A vacuum furnace stands in a frame closed by lift-off panels that lie flush between its members. Design the plain upright used along the sides and at the back.

- It stands on a steel pad whose top is 30 mm above the floor. A 10 mm cap closes it, and the cap's top must be at 2440 mm.
- Rails 76 mm square meet it on up to three sides, centred 138, 697 and 2402 mm above the floor; two of the eight uprights take one more at 1843 mm. Their outer faces must be flush with its own.
- The loaded furnace weighs about 5.4 t. On an uneven floor two uprights may carry all of it, which is 27 kN each.
- Indoors, in a dry workshop.
- We need 96 a year.

The upright is a length of S235 square tube, 76 × 76 × 4, sawn to 2440 − 30 − 10 = 2400 mm. At 96 a year, stock tube and a saw cut need no tooling.

The 76 mm width is that of the rails, so the faces come out flush and the panels find a flat frame. A closed tube is equally stiff both ways, which suits rails that arrive from different sides.

Load does not decide the wall. The section has about 1,120 mm², so 27 kN gives 27,000 / 1,120 = 24 MPa. The longest free length, between the middle and top rails, is 2402 − 697 = 1705 mm. With a radius of gyration of 29 mm its slenderness is 59, so buckling is remote.

The rails are welded on, so the tube has no holes. It is painted after welding.

CAD program (FreeCAD, mm):

```python
"""Post, upright along z. The origin is at its middle, 1230 mm above the floor."""

import FreeCAD as App
import Part
from FreeCAD import Vector

TUBE, TUBE_WALL, TUBE_R = 76, 4, 6
HEIGHT = 2440
CAP_T = 10
FOOT_T = 30


def rounded_bar(size, r, length):
    bar = Part.makeBox(size, size, length, Vector(-size / 2, -size / 2, -length / 2))
    corners = [e for e in bar.Edges if e.BoundBox.ZLength > length / 2]
    return bar.makeFillet(r, corners)


def square_tube(length, size=TUBE):
    outer = rounded_bar(size, TUBE_R, length)
    inner = rounded_bar(size - 2 * TUBE_WALL, TUBE_R - TUBE_WALL, length)
    return outer.cut(inner)


POST_L = HEIGHT - FOOT_T - CAP_T

tube = square_tube(POST_L)

result = tube
Part.show(result)
```
